When a student pushes a USB-C plug into the robot, the socket must not slide inward. The socket is moulded on a cable and lies on the housing floor. Measured inward from the wall's outer face, its body is 20 mm wide and 7 mm high and ends at 15.8 mm; a neck 6.6 mm wide and equally high follows, to 27.8 mm. The wall itself takes the pull. Two M3 screws come up through the 2.5 mm floor: one 20 mm in and 8.75 mm to the left of the neck's middle, seen from outside, the other 23 mm in and 8.75 mm to the right. The place is beside the air intakes, in room air up to 45 °C. 100 a year.

The body is much wider than the neck, so its shoulders can take the push. The clamp is a block astride the neck, 11 mm long and 26 mm wide, with its front face 0.2 mm behind the shoulders. Its groove is 7.2 mm wide, so about 6.4 mm of each shoulder bears on it.

The groove is 7 mm high, like the neck, and 3 mm of roof above it hold the neck down. The feet are solid, with 4 mm holes, 7.5 mm deep, for M3 inserts at the two staggered screw places. The 11 mm length leaves 2 mm of wall round them.

In room air at the intakes PLA is good enough. The block is printed on its back with the groove upward, so nothing needs support.

The model, in build123d:

```python
"""Socket clamp. Lies over the host socket's neck and takes the push of the plug; the cover's wall takes the pull.

The origin is on the floor, midway between the screws and 21.5 mm in from the wall's outer face; x points inward, z up.
CLAMP_SCREWS are counted from the robot's middle, where the wall's outer face is at x = -182.
"""

from build123d import *

UP = (Align.CENTER, Align.CENTER, Align.MIN)
SLIDE = 0.3
INSERT_D = 4
INSERT_HOLE_L = 7.5
BOSS_D = 8.4
CLAMP_SCREWS = [(-159, -21), (-162, -3.5)]
HOST_H = 7
HOST_NECK_W = 6.6
CLAMP_L = 11
STRAP_T = 3


def middle(pair):
    return tuple((a + b) / 2 for a, b in zip(*pair))


x, y = middle(CLAMP_SCREWS)
with BuildPart() as part:
    with BuildSketch():
        RectangleRounded(CLAMP_L, CLAMP_SCREWS[1][1] - CLAMP_SCREWS[0][1] + BOSS_D, 1)
    extrude(amount=HOST_H + STRAP_T)
    Box(CLAMP_L, HOST_NECK_W + 2 * SLIDE, HOST_H, align=UP, mode=Mode.SUBTRACT)
    with Locations(*[(a - x, b - y) for a, b in CLAMP_SCREWS]):
        Cylinder(INSERT_D / 2, INSERT_HOLE_L, align=UP, mode=Mode.SUBTRACT)

result = part.part
```
